- Keeps a pressure sensor from being pushed out of its holder by the water it measures.
- Datum: the back of the sensor's round board, 8.8 mm across, at the bottom of an acetal pocket 9.0 mm across. The pocket runs 14.6 mm up from there to its mouth, where it has a small lead-in.
- Water at 0.6 MPa acts on the sensor through a 3.4 mm bore and pushes it toward the mouth.
- The holder's outside has a seal groove from 9.6 to 11.0 mm above the datum, where its wall is thin and must not be spread.
- Four thin leads leave the middle of the board, through a soft sleeve 6 mm across.
- 120 a year, fitted once.

The push is only 0.6 x 9.1 = 5.5 N, but it never lets up at depth, and a screwed ring would need a thread in a small plastic pocket. A knurled ring pressed into the acetal holds by itself.

I make it 9.1 mm across for the 9.0 mm pocket. The first 0.6 mm tapers to 8.4 mm, so that it starts straight. It is 6 mm long: enough knurl to grip, and it ends 3.6 mm short of the seal groove, so the thin wall there isn't left spread. On its way down from the mouth the ring does stretch that wall, by 0.1 / 9.0 = 1.1%, but acetal springs back from that.

The 6 mm bore takes the sleeve and its leads, and leaves a foot 1.2 mm wide that bears on the board's rim. Brass turns and knurls cleanly, and the ring is knurled and parted off in one set-up.

CAD program (CadQuery, mm):

```python
"""Sensor retainer."""

import cadquery as cq

RETAINER_D = 9.1


def make_sensor_retainer():
    """Knurled outside; it holds the sensor against the water's push."""
    return (
        cq.Workplane("XZ")
        .polyline([(3, 0), (4.2, 0), (RETAINER_D / 2, 0.6), (RETAINER_D / 2, 6), (3, 6)])
        .close()
        .revolve(360, (0, 0, 0), (0, 1, 0))
    )


result = make_sensor_retainer()
```
